This part hangs a rubber suction cup from a gripper's vacuum port and leads the air through. Heights are from the upper face of the cup's aluminium disc (5052-H32).

- Port above: G3/8 female, ISO 228-1, at least 11 mm of thread. Its flat ring needs a shoulder out to at least 18.5 mm diameter.
- Disc: 14 H7 through hole, 6 mm long. Lead-in 0.8 mm deep at the top; countersink from -4.9 to -6 mm, its side 30° from the axis.
- A tool can reach the hole from below through a 20 mm opening.
- A 1.2 mm rubber skin covers the disc, with a 17 mm hole in it. The joint must be airtight.
- Pull 1,166 N; twist 36 N m.
- Air passage at least 6 mm.
- Tightened by a common open spanner above the rubber.
- Up to 180 °C.
- Top no higher than 23 mm.
- 3,000 a year.

Glue is a risk at 180 °C, so I press the stud in and flare its tail. It is turned from 19 mm hexagon bar in 6061-T6, which brings the spanner flats with it.

The 14.03 mm spigot centres in the hole; a straight knurl, drawn plain, bites into the softer disc against twist, which is to be tested hot. Below -4.4 mm a 12 mm bore leaves a tail wall of 1 mm, shown flared to 15.2 mm across. At 1,166 N the wall carries 28 MPa and the flare bears at 42 MPa. Flaring stretches its inner edge about 12%, so each one is inspected for cracks.

A 16.8 mm neck, 0.95 mm high, stops on the disc. The hexagon then squeezes the skin by 0.25 mm and seals it. A 30° chamfer lifts the hexagon's corners clear of the rubber.

Above are an 18.8 mm sealing collar and a 9 mm threaded end with a relief. The bore is 7 mm.

The part in CadQuery (millimetres):

```python
"""Stud. Hollow stud of hexagon bar: port thread above, knurled spigot with a tubular rivet below."""

from math import cos, radians, sin, tan
import cadquery as cq

TOP_SKIN = 1.2  # silicone above the disc
LAND_D = 17  # bare metal under the hexagon, on which the stud seats
SEAT_D = 14  # bored H7
CONE_ANGLE = 30  # of the seat's lead-in and of the rivet's countersink, from the axis
RIVET_Z = -4.9  # +-0.05 on disc and stud; where the countersink begins
THREAD_D = 16.662  # G3/8 A to ISO 228-1, for a G3/8 port with its own flat sealing ring
THREAD_L = 9  # end face to sealing shoulder
THREAD_LEAD = 1
RELIEF_D = 14.6  # under the thread's root
RELIEF_L = 2.7
RELIEF_R = 1.2
COLLAR_D = 18.8
COLLAR_H = 0.5
HEX_AF = 19  # spanner size, DIN 475
HEX_FREE = 7  # height above the silicone
HEX_CORNER_R = 0.5  # of the drawn bar
HEX_CHAMFER = 30  # lifts the lower corners clear of the silicone
SQUEEZE = 0.25  # the hexagon clamps the edge of the top skin, which seals the riveted joint
NECK_PLAY = 0.2  # of the neck in the top skin, on the diameter
BORE_D = 7
BORE_BREAK = 0.2
PRESS = 0.03  # interference of the spigot's plain lands, which centre it in the disc
SPIGOT_R = 0.4
TAIL_BORE = 12  # leaves the rivet tail a wall of 1 mm
TAIL_BORE_Z = -4.4  # where that wall begins
TAIL_POINT = 140  # the drill's point, which is the funnel of the air passage
FLARE_L = 1.2  # length of the tail that lies in the countersink; its end is free
NECK_D = LAND_D - NECK_PLAY
NECK_H = TOP_SKIN - SQUEEZE
HEX_TOP = TOP_SKIN + HEX_FREE
SHOULDER_Z = HEX_TOP + COLLAR_H
STUD_TOP = SHOULDER_Z + THREAD_L
SPIGOT_D = SEAT_D + PRESS
TAIL_WALL = (SPIGOT_D - TAIL_BORE) / 2
FUNNEL_H = (TAIL_BORE - BORE_D) / 2 / tan(radians(TAIL_POINT / 2))
RELIEF_DEPTH = (THREAD_D - RELIEF_D) / 2

# Hexagon, its lower corners chamfered
bar = (
    cq.Workplane("XY")
    .workplane(offset=NECK_H)
    .polygon(6, HEX_AF / cos(radians(30)))
    .extrude(HEX_TOP - NECK_H)
    .edges("|Z")
    .fillet(HEX_CORNER_R)
)
hex_chamfer = (
    cq.Workplane("XZ")
    .polyline([(COLLAR_D / 2, NECK_H), (COLLAR_D, NECK_H), (COLLAR_D, NECK_H + COLLAR_D / 2 * tan(radians(HEX_CHAMFER)))])
    .close()
    .revolve(360, (0, 0, 0), (0, 1, 0))
)

# Sealing collar, relief and port thread
port = (
    cq.Workplane("XZ")
    .moveTo(0, HEX_TOP)
    .lineTo(COLLAR_D / 2, HEX_TOP)
    .lineTo(COLLAR_D / 2, SHOULDER_Z)
    .lineTo(RELIEF_D / 2 + RELIEF_R, SHOULDER_Z)
    .tangentArcPoint((RELIEF_D / 2, SHOULDER_Z + RELIEF_R), relative=False)
    .lineTo(RELIEF_D / 2, SHOULDER_Z + RELIEF_L - RELIEF_DEPTH)
    .lineTo(THREAD_D / 2, SHOULDER_Z + RELIEF_L)
    .lineTo(THREAD_D / 2, STUD_TOP - THREAD_LEAD)
    .lineTo(THREAD_D / 2 - THREAD_LEAD, STUD_TOP)
    .lineTo(0, STUD_TOP)
    .close()
    .revolve(360, (0, 0, 0), (0, 1, 0))
)

# Neck, which seats on the disc and limits the squeeze of the top skin, and spigot
spigot = (
    cq.Workplane("XZ")
    .moveTo(0, NECK_H)
    .lineTo(0, TAIL_BORE_Z)
    .lineTo(SPIGOT_D / 2, TAIL_BORE_Z)
    .lineTo(SPIGOT_D / 2, -SPIGOT_R)
    .tangentArcPoint((SPIGOT_D / 2 + SPIGOT_R, 0), relative=False)
    .lineTo(NECK_D / 2, 0)
    .lineTo(NECK_D / 2, NECK_H - SPIGOT_R)
    .tangentArcPoint((NECK_D / 2 + SPIGOT_R, NECK_H), relative=False)
    .close()
    .revolve(360, (0, 0, 0), (0, 1, 0))
)

# Tubular tail, flared into the disc's countersink
cone = radians(CONE_ANGLE)
end_r, end_z = SEAT_D / 2 + FLARE_L * sin(cone), RIVET_Z - FLARE_L * cos(cone)
tail = (
    cq.Workplane("XZ")
    .polyline(
        [
            (TAIL_BORE / 2, TAIL_BORE_Z),
            (TAIL_BORE / 2, RIVET_Z - TAIL_WALL * tan(cone / 2)),
            (end_r - TAIL_WALL * cos(cone), end_z - TAIL_WALL * sin(cone)),
            (end_r, end_z),
            (SPIGOT_D / 2, RIVET_Z - PRESS / 2 / tan(cone)),
            (SPIGOT_D / 2, TAIL_BORE_Z),
        ]
    )
    .close()
    .revolve(360, (0, 0, 0), (0, 1, 0))
)

# Air passage
passage = (
    cq.Workplane("XZ")
    .polyline(
        [
            (0, TAIL_BORE_Z),
            (TAIL_BORE / 2, TAIL_BORE_Z),
            (BORE_D / 2, TAIL_BORE_Z + FUNNEL_H),
            (BORE_D / 2, STUD_TOP - BORE_BREAK),
            (BORE_D / 2 + BORE_BREAK, STUD_TOP),
            (0, STUD_TOP),
        ]
    )
    .close()
    .revolve(360, (0, 0, 0), (0, 1, 0))
)

result = bar.cut(hex_chamfer).union(port).union(spigot).union(tail).cut(passage)
```
